- Job: send and receive at 2.4 GHz for a small toy aircraft, 30 m from its handset.
- Datum: underside of the circuit board, z up. The board is 0.8 mm thick.
- The radio feeds a plated hole of 0.6 mm at x = 5.6, y = −3.4. A second hole of 0.6 mm, at x = −3.5, y = 8.8, has a solder land joined to no circuit.
- Low components stand on the board between the holes. The cover's inside is 4.5 mm above the datum at its lowest.
- Rotors shake the board at up to 450 Hz in flight.
- Indoor use, under a plastic cover.
- Quantity: 200,000 a year.

A quarter wave at 2.4 GHz is 300/2.4/4 = 31 mm in free air, but the two holes are only 15 mm apart. The wire therefore takes a detour: up 4 mm, 9.1 mm across, 12.2 mm back and down 4 mm. Less what three bends of 1 mm radius cut off, that is 28 mm of wire. It is a little short, so the 30 m reach has to be tested.

Copper wire conducts and solders well, and needs only cutting and three bends. At 0.5 mm it slips into the 0.6 mm holes and holds its shape.

A wire standing free on one end would sway with the rotors and work its joint loose. Soldering the far end into the unconnected land holds it without adding a circuit.

The level run has its axis 4 mm above the datum. That leaves 2.95 mm over the board's top face for components, and 0.25 mm below the cover.

The part in build123d (millimetres):

```python
"""Aerial. A quarter wave at 2.4 GHz, 28 mm of wire. Its far end is soldered into a land on no net, so that it can't shake.
The origin is the middle of the radio's hole, at the board's underside; z is up."""

from build123d import *

AERIAL_D = 0.5
AERIAL_AT = (5.6, -3.4)
AERIAL_END = (-3.5, 8.8)
AERIAL_RISE = 4.0
AERIAL_BEND = 1.0

x, y = (end - at for at, end in zip(AERIAL_AT, AERIAL_END))
with BuildPart() as part:
    with BuildLine() as path:
        FilletPolyline((0, 0, 0), (0, 0, AERIAL_RISE), (x, 0, AERIAL_RISE), (x, y, AERIAL_RISE), (x, y, 0), radius=AERIAL_BEND)
    with BuildSketch():
        Circle(AERIAL_D / 2)
    sweep(path=path.line)

result = part.part
```
